Design the arm that carries one motor of a racing quadcopter. Datum: the craft's centre, x outward along the arm.

The root is clamped between two flat plates by an M3 screw at (14.14, 0). Neighbouring arms lie at 90 degrees, and a 2 mm gap must stay between roots for a soft filler. A 4.5 mm hexagonal post stands on the arm, with an M3 screw at (25.35, 11.2); on two of the four arms it stands at y = -11.2.

The motor axis is at x = 95. Its base has M3 threads on a 16 mm circle, at 45 degrees to the arm, and a 4.7 mm screw head at its centre that must be reached from below. A tie bar underneath uses the two inner motor screws. Three 1.8 mm leads run side by side on top, at 2 mm pitch.

Thrust is 14.6 N upward, torque 0.17 N m. Crashes are frequent. 2,000 a year.

A flat arm with the same shape on both faces can be turned over, so one part serves both post positions. I rout it from 5 mm 7075-T6 sheet and anodise it. Carbon laminate would be lighter and spring back after a crash, but costs more.

The shank is 6.5 mm wide, enough for the leads, which take 5.8 mm. At the root screw the arm widens to 9 mm to make up for the hole. The stress there is 14.6 × 80.9 / (5.8 × 25 / 6) = 49 MPa, and the motor rises about 0.5 mm.

The root is a 90-degree wedge, set back so that the 2 mm gap remains. A side lug of 2.9 mm radius carries the post. The motor pad has three lobes instead of four, which saves weight: three screws share 14.6 N. Each lobe leaves 1.2 mm round its 3.2 mm hole. A 6.5 mm centre hole gives access to the motor's shaft screw.

The part in OpenSCAD (millimetres):

```openscad
// Arm. Lies along x from the centre of the craft. Turned over, it serves the other diagonal.

$fn = 96;

DIAGONAL = 190;  // motor to motor
REACH = DIAGONAL / 2;
ARM_T = 5;
ARM_W = 6.5;
M3_HOLE = 3.2;
STACK = 20;  // 20 x 20 M3 board standard
POST_AF = 4.5;
POST_CLEAR = 46.5;
POST_Y = 10;
POST_CORNERS = POST_AF / cos(30);
POST_X = (POST_CLEAR + POST_CORNERS) / 2;
WAIST_R = 12;  // blend from one arm into the next
ROOT_GAP = 2;  // the wedge-shaped roots leave a cross-shaped gap for the soft filler
ROOT_TIP_R = 1;
ROOT_W = 9;  // between the two plates the root makes up for its screw hole
ROOT_BLEND = 6;
LUG_R = 2.9;  // side lug that carries a post
LUG_BLEND_IN = 2.5;
LUG_BLEND_OUT = 4.5;
MOTOR_PCD = 16;  // M3 on a 16 mm circle, the motor standard of the 22 mm class
PAD_HUB_R = 5.5;
PAD_LOBE_R = 2.8;
PAD_BLEND = 3;
PAD_NECK_BLEND = 5;
PAD_HOLE = 6.5;  // room for the shaft screw
PAD_ANGLES = [45, 135, 225];  // three lobes; the outer one lies on the lug's side

eps = 0.01;

function polar(radius, degrees) = radius * [cos(degrees), sin(degrees)];

LUG = [POST_X + POST_Y, POST_X - POST_Y] / sqrt(2);
ARM_HOLES = concat(
    [[STACK / sqrt(2), 0], LUG],
    [for (a = PAD_ANGLES) [REACH, 0] + polar(MOTOR_PCD / 2, a)]
);

side = ARM_W / 2;
tip = ROOT_GAP / sqrt(2);
waist = WAIST_R + side;
lobe_x = ARM_HOLES[3][0];
lobe_y = ARM_HOLES[3][1];
blend_y = side + PAD_NECK_BLEND;
neck = lobe_x - sqrt(pow(PAD_NECK_BLEND + PAD_LOBE_R, 2) - pow(blend_y - lobe_y, 2));

// Rounds the inner corners of a profile.
module fillet_inner(r) {
    offset(r = -r) offset(delta = r) children();
}

// Fills the corner between the +x and +y axes.
module corner_fillet(r) {
    difference() {
        translate([-1, -1]) square(r + 1);
        translate([r, r]) circle(r);
    }
}

module root_wedge() {
    difference() {
        hull() {
            translate([tip + ROOT_TIP_R * sqrt(2), 0]) circle(ROOT_TIP_R);
            polygon([
                [waist - 1, tip - waist + 1], [waist, tip - waist],
                [waist, waist - tip], [waist - 1, waist - tip - 1]
            ]);
        }
        for (j = [-1, 1])
            translate([waist, j * waist]) circle(WAIST_R, $fn = 192);
    }
}

module root_and_shank() {
    fillet_inner(ROOT_BLEND) {
        root_wedge();
        translate([waist - eps, -side]) square([REACH - waist + eps, ARM_W]);
        // full width up to the stack screw
        translate(ARM_HOLES[0]) {
            circle(ROOT_W / 2);
            translate([-2 * ROOT_W / 3, -ROOT_W / 2]) square([2 * ROOT_W / 3, ROOT_W]);
        }
    }
}

module lug() {
    hull() {
        translate([LUG[0], 0]) circle(LUG_R);
        translate(LUG) circle(LUG_R);
    }
    translate([LUG[0] - LUG_R, side]) mirror([1, 0]) corner_fillet(LUG_BLEND_IN);
    translate([LUG[0] + LUG_R, side]) corner_fillet(LUG_BLEND_OUT);
}

module motor_pad() {
    translate([REACH, 0])
        fillet_inner(PAD_BLEND) {
            circle(PAD_HUB_R);
            for (angle = PAD_ANGLES)
                rotate(angle) hull() {
                    circle(PAD_LOBE_R);
                    translate([MOTOR_PCD / 2, 0]) circle(PAD_LOBE_R);
                }
        }
}

// from the shank into the two inner lobes
module flare() {
    difference() {
        polygon([[neck, -blend_y], [lobe_x, -lobe_y], [lobe_x, lobe_y], [neck, blend_y]]);
        for (j = [-1, 1])
            translate([neck, j * blend_y]) circle(PAD_NECK_BLEND);
    }
}

module plan() {
    difference() {
        union() {
            root_and_shank();
            lug();
            motor_pad();
            flare();
        }
        for (p = ARM_HOLES)
            translate(p) circle(d = M3_HOLE);
        translate([REACH, 0]) circle(d = PAD_HOLE);
    }
}

linear_extrude(ARM_T) plan();
```
